This part joins the top of a drone's tubular leg to the flat underside of its frame. Legs lean outward and also fore or aft, yet one part should serve all four corners.

Datum: the point where the leg's axis meets the deck's underside.
- The leg's axis stands 23.5° from upright.
- Leg tube: 28.575 mm outside, 1.5 mm wall. It ends 12 mm from the datum along its axis, square-cut, and may be drilled to suit.
- An upright M8 bolt comes down through the deck, 4 mm from the datum toward the side to which the leg leans out. It reaches 15.4 mm below the deck and is preloaded to 12 kN.
- Hard landing: 608 N upward and 71 N m of bending.
- The leg must not drop off or turn in flight.
- Wet, with pesticide. 1,200 a year.

With lean and splay combined into one angle, all four corners are alike, and a turned plug with a slanting top fits them all.

The plug is 25.43 mm across, 0.15 under the tube's bore, and goes in 38 mm. A 30 mm head rests on the tube's end and takes the landing force there. A 5 mm spring pin across tube and plug stops the leg from turning or dropping off.

The head is milled off at 23.5°, so it seats flat under the deck. An M8 thread, 18 mm deep, stands square to that seat. In a hard landing the head pries about its outer edge, some 12.4 mm from the bolt: 71 N m / 12.4 mm = 5.7 kN, less than half the preload.

A 19 mm hollow, 22 mm deep, lightens the plug from below and stops short of the thread. The part is 6061-T6 bar, turned, then milled and drilled.

CAD program (build123d, mm):

```python
"""Leg socket. The origin is on the leg's axis at the tube's end, 12 mm down the leg from the datum; z points up along the leg, x to the side to which it leans out."""

from functools import cache
from math import acos, cos, degrees, radians, sin, tan
from build123d import *

PITCH = {3: 0.5, 4: 0.7, 5: 0.8, 6: 1, 8: 1.25}
TAP_DRILL = {3: 2.5, 4: 3.3, 5: 4.2, 6: 5, 8: 6.8}
LEG_D, LEG_WALL, LEG_LEAN, LEG_SPLAY = 28.575, 1.5, 13, 19.7
LEG_HEAD, LEG_HEAD_D, LEG_PLUG, LEG_PIN_Z, LEG_PIN_D, LEG_BOLT_OUT = 12, 30, 38, -29, 5, 4
LEG_HOLLOW = (19, 22)  # across, deep


def outline(points, plane=Plane.XY):
    """A closed outline through (x, y) or (x, y, corner radius)."""
    corners, edges, ends = [Vector(*p[:2]) for p in points], [], []
    for k, point in enumerate(points):
        at, radius = corners[k], point[2] if len(point) > 2 else 0
        back, on = (corners[k - 1] - at).normalized(), (corners[(k + 1) % len(points)] - at).normalized()
        half = radians(back.get_angle(on)) / 2
        run = radius / tan(half) if radius else 0
        ends.append((at + back * run, at + (back + on).normalized() * (radius / sin(half) - radius) if radius else None, at + on * run))
    for k, (first, middle, last) in enumerate(ends):
        if middle:
            edges.append(Edge.make_three_point_arc(first, middle, last))
        if (ends[(k + 1) % len(ends)][0] - last).length > 1e-6:
            edges.append(Edge.make_line(last, ends[(k + 1) % len(ends)][0]))
    face = Face(Wire(edges))
    return plane * (face if face.normal_at().Z > 0 else -face)


def turn_z(profile):
    """Revolves (diameter, z) about Z."""
    revolve(outline([(d / 2, z) for d, z in profile], Plane.XZ), Axis.Z)


@cache
def hole(*steps, point=False):
    """A hole down from z = 0 in steps of (diameter, depth), with or without the drill's point."""
    profile, top = [(0, 0)], 0
    for d, depth in steps:
        profile, top = profile + [(d, -top), (d, -depth)], depth
    with BuildPart() as tool:
        turn_z(profile + [(0, -top - point * 0.3 * steps[-1][0])])
    return tool.part


def tapped(size, depth):
    """A blind thread, drilled three pitches deeper."""
    return hole((size, depth), (TAP_DRILL[size], depth + 3 * PITCH[size]), point=True)


def cut(tool, plane=Plane.XY, places=((0, 0),)):
    add([Location(plane) * Pos(*place) * tool for place in places], mode=Mode.SUBTRACT)


FLIP = Rot(180, 0, 0)
LEG_TILT = degrees(acos(cos(radians(LEG_LEAN)) * cos(radians(LEG_SPLAY))))
LEG_SEAT = Pos(0, 0, LEG_HEAD) * Rot(0, LEG_TILT, 0)
PLUG_D = LEG_D - 2 * LEG_WALL - 0.15
LEG_SOCKET_PROFILE = [(PLUG_D - 2, -LEG_PLUG), (PLUG_D, 1 - LEG_PLUG), (PLUG_D, 0), (LEG_HEAD_D, 0), (LEG_HEAD_D, LEG_HEAD + 7)]
LEG_TAP = 18

with BuildPart() as socket:
    turn_z([(0, -LEG_PLUG), *LEG_SOCKET_PROFILE, (0, LEG_SOCKET_PROFILE[-1][1])])
    split(bisect_by=Plane(LEG_SEAT), keep=Keep.BOTTOM)
    cut(tapped(8, LEG_TAP), LEG_SEAT, [(LEG_BOLT_OUT, 0)])
    cut(hole(LEG_HOLLOW), Pos(0, 0, -LEG_PLUG) * FLIP)
    cut(hole((LEG_PIN_D, LEG_D)), Plane.XZ.offset(LEG_D / 2), [(0, LEG_PIN_Z)])

result = socket.part
```
